We need the cross shaft that takes drive from one gear unit to the wheels on both rails of the transfer car. Positions are from the shaft's middle.

- **Gear unit:** hollow shaft, 45 mm bore, from 4 to 184 mm on one side. It slides on over one end of the shaft.
- **Couplings:** 45 mm bores, from 420 to 545 mm on each side. The wheel axles come into them from outside and end at 485 mm.
- **Keys:** DIN 6885, 14 × 9.
- **Set screws:** M8, one in the gear unit's hollow shaft and one in each coupling's hub on this shaft, a quarter turn from the key. They hold everything endwise.
- **Room:** a 76 mm slot in the frame round the shaft.

Peak torque is 510 N m, and on a greasy rail one wheel may take it all. The two wheels must stay in step, or the car skews. The drive space is damp. Forty a year.

All three bores are 45 mm, so the shaft can be one plain diameter, and the gear unit slides along it to its place, where its set screw holds it. Ground h7 bar already has the fit; it is sawn to 960 mm, which leaves 5 mm to each wheel axle, and gets 0.5 mm lead-ins. No turning is needed.

Three keyseats are milled in one line. The couplings have 50 mm keys centred at ±448 mm, and the gear unit a 100 mm key at 88 mm, near the middle of its hollow shaft.

With all 510 N m going one way, the keyed section sees 510,000 / 16,560 = 31 MPa. Twist matters more. The gear unit is off centre, so one arm is 536 mm long and the other 360. With the torque shared, their twist differs by under 0.1°, less than 0.2 mm at a 250 mm wheel. If one wheel takes it all through the longer arm, that arm twists 0.5°, or 1.1 mm at the wheel. This springs back with the load, so the wheels don't drift apart. I use quenched and tempered 42CrMo4, whose harder keyseat flanks stand up to reversing. It rusts in the damp, though, and the gear unit could seize on a bare bar. So all three bores go on with assembly paste, and the open lengths get a coat of wax once everything is in place. I prefer wax to paint because it wipes off when the gear unit has to slide off again; it must be renewed when the drive is serviced.

The model, in FreeCAD:

```python
"""Line shaft: ground bar, fitted with assembly paste in its three bores and waxed between them."""

import FreeCAD as App
import Part
from FreeCAD import Vector

KEY = {10: (8, 5, 3.3), 14: (9, 5.5, 3.8), 18: (11, 7, 4.4)}  # DIN 6885: height, depth in the shaft, depth in the hub
BAR_LEAD_IN = 0.5
SIDE_T = 12
GEAR_SHIM = (30, 30, 2)  # between the frame and the gear unit; peeled until the shaft runs true to both wheel axles
SHAFT_D, SHAFT_KEY = 45, 14  # diameter, and width of its keys
LINE_SHAFT = 960
COUPLING_KEY = 50
COUPLING_KEY_Y = 32
GEAR_KEY = 100
GEAR_WIDTH = 160


def half_section(*points):
    """The (radius, z) outline of a turned piece."""
    corners = [Vector(r, 0, z) for r, z in points]
    return Part.Face(Part.makePolygon(corners + corners[:1]))


def keyseat(piece, shaft, width, length, z):
    """Cuts a DIN 6885 A keyseat on the +X side of a shaft along Z."""
    outline = slot(length, width, shaft / 2 - KEY[width][1], z)
    return piece.cut(outline.extrude(Vector(shaft, 0, 0)))


def slot(length, width, x, z):
    r = width / 2
    s = length / 2 - r
    a, b = Vector(x, -r, z - s), Vector(x, -r, z + s)
    c, d = Vector(x, r, z + s), Vector(x, r, z - s)
    return Part.Face(Part.Wire([
        Part.LineSegment(a, b).toShape(),
        Part.Arc(b, Vector(x, 0, z + length / 2), c).toShape(),
        Part.LineSegment(c, d).toShape(),
        Part.Arc(d, Vector(x, 0, z - length / 2), a).toShape(),
    ]))


def shaft_outline(d, z0, z1, edge=BAR_LEAD_IN):
    return [(0, z0), (d / 2 - edge, z0), (d / 2, z0 + edge), (d / 2, z1 - edge), (d / 2 - edge, z1), (0, z1)]


def line_shaft_keys():
    """Length and place of each key in the line shaft."""
    return [(COUPLING_KEY, COUPLING_KEY_Y - LINE_SHAFT / 2), (GEAR_KEY, (SIDE_T + GEAR_WIDTH) / 2 + GEAR_SHIM[2]), (COUPLING_KEY, LINE_SHAFT / 2 - COUPLING_KEY_Y)]


piece = half_section(*shaft_outline(SHAFT_D, -LINE_SHAFT / 2, LINE_SHAFT / 2)).revolve(Vector(0, 0, 0), Vector(0, 0, 1), 360)
for length, z in line_shaft_keys():
    piece = keyseat(piece, SHAFT_D, SHAFT_KEY, length, z)

result = piece
Part.show(result)
```
